- One of two side plates that carry a tilting camera pod on a kiosk's head; 2,000 a year.
- Datum: the tilt axis; mm.
- Carrier: a flat steel plate 3 thick, upright, its back face 17 in front of the axis and its top edge 12 below it. It is screwed to the neck; the upper screws lie 74 below the axis.
- Axle: 5 mm screw or pin.
- Stop: a round head of 5.5 on the moving side, 14 below the axis, must be halted at 15° each way.
- Load: a hand pushes the pod with 60 N, forward or back, 60 above the axis.
- The pair must stand square and at the right height without measuring.
- Indoors, hidden.

The axis lies 17 behind the carrier, so something must reach back to it. I stand a 3 mm plate on edge, and run it down the carrier as a rib, past the upper neck screws, so the bending reaches the neck through steel on edge and not through a flat plate.

At those screws the moment is 60 N × 134 mm = 8 N m. The rib is about 13 deep there, 84 mm³. Even if one cheek took all of it without help from the carrier, it would see 95 MPa, which S235 stands. Toward the axis the rib deepens to 28.

The axle hole is 5.2. Below it an arc slot, 5.8 wide at radius 14, takes the stop's head, and its two ends give both stops, so no other part is needed.

Two tabs, 14 wide, enter slots in the carrier and set height and squareness before welding. The plate is flat and symmetrical through its thickness, so one laser-cut shape serves both sides. It is zinc-plated after welding.

The part in FreeCAD (millimetres):

```python
"""Pivot cheek. Y is up and Z forward; the tilt axis runs along X at Y = 68, Z = -22."""

import math
import FreeCAD as App
import Part
from FreeCAD import Vector

PLATE = 3
TAB_W = 14
FLANGE_Z = 4
FLANGE_T = 6
HEAD_Y, HEAD_Z = 91, 1268
HEAD_FRAME_Z, CHEEK_FOOT, CHEEK_TABS = FLANGE_Z - FLANGE_T, -22, (12, 42)  # the carrier's front face; the cheek's lower end and the middles of its tabs
POD_Y = 100
POD_Z = 1396
PIVOT_Y, PIVOT_Z, PIVOT_HOLE, POD_TILT = -60, -13, 5.2, 15
STOP_R = 14
HEAD = App.Placement(Vector(0, HEAD_Y, HEAD_Z), App.Rotation(Vector(1, 0, 0), 90))
POD = App.Placement(Vector(0, POD_Y, POD_Z), App.Rotation(Vector(1, 0, 0), 90))
PIVOT = POD * App.Placement(Vector(0, PIVOT_Y, PIVOT_Z), App.Rotation())
PIVOT_IN_HEAD = (HEAD.inverse() * PIVOT).Base
STOP_HEAD = 5.5  # an M3 socket head runs in the slot
CHEEK_TOP = PIVOT_IN_HEAD.y - 12

y, z, back = PIVOT_IN_HEAD.y, PIVOT_IN_HEAD.z, HEAD_FRAME_Z - PLATE


def around_pivot(radius, angle, along=0):
    """Point at a radius and angle about the pivot, moved along the tangent."""
    a = math.radians(angle)
    return Vector(0, y + radius * math.cos(a) - along * math.sin(a), z + radius * math.sin(a) + along * math.cos(a))


# outline, from the top of the pivot's round end over the tabs and the foot
points = [(y, z + 7), (CHEEK_TOP, back)]
for at in reversed(CHEEK_TABS):
    right, left, front = at + TAB_W / 2, at - TAB_W / 2, back + PLATE - 0.5
    points += [(right, back), (right, front), (left, front), (left, back)]
points += [(CHEEK_FOOT, back), (CHEEK_FOOT, back - 8), (y - 24, z - 11), (y - 10, z - 11), (y, z - 7)]
points = [Vector(0, py, pz) for py, pz in points]
round_end = Part.Arc(points[-1], Vector(0, y + 7, z), points[0]).toShape()
outline = Part.Wire(Part.makePolygon(points).Edges + [round_end])
cheek = Part.Face(outline).extrude(Vector(PLATE, 0, 0))

hole = Part.makeCylinder(PIVOT_HOLE / 2, PLATE + 2, Vector(-1, y, z), Vector(1, 0, 0))

# stop slot, an arc about the pivot with round ends
start, end = 180 - POD_TILT + 0.6, 180 + POD_TILT - 0.6
half = (STOP_HEAD + 0.3) / 2
outer, inner = STOP_R + half, STOP_R - half
slot_wire = Part.Wire([
    Part.Arc(around_pivot(outer, start), around_pivot(outer, 180), around_pivot(outer, end)).toShape(),
    Part.Arc(around_pivot(outer, end), around_pivot(STOP_R, end, half), around_pivot(inner, end)).toShape(),
    Part.Arc(around_pivot(inner, end), around_pivot(inner, 180), around_pivot(inner, start)).toShape(),
    Part.Arc(around_pivot(inner, start), around_pivot(STOP_R, start, -half), around_pivot(outer, start)).toShape(),
])
slot = Part.Face(slot_wire).extrude(Vector(PLATE + 2, 0, 0)).translated(Vector(-1, 0, 0))

result = cheek.cut(hole).cut(slot)
Part.show(result)
```
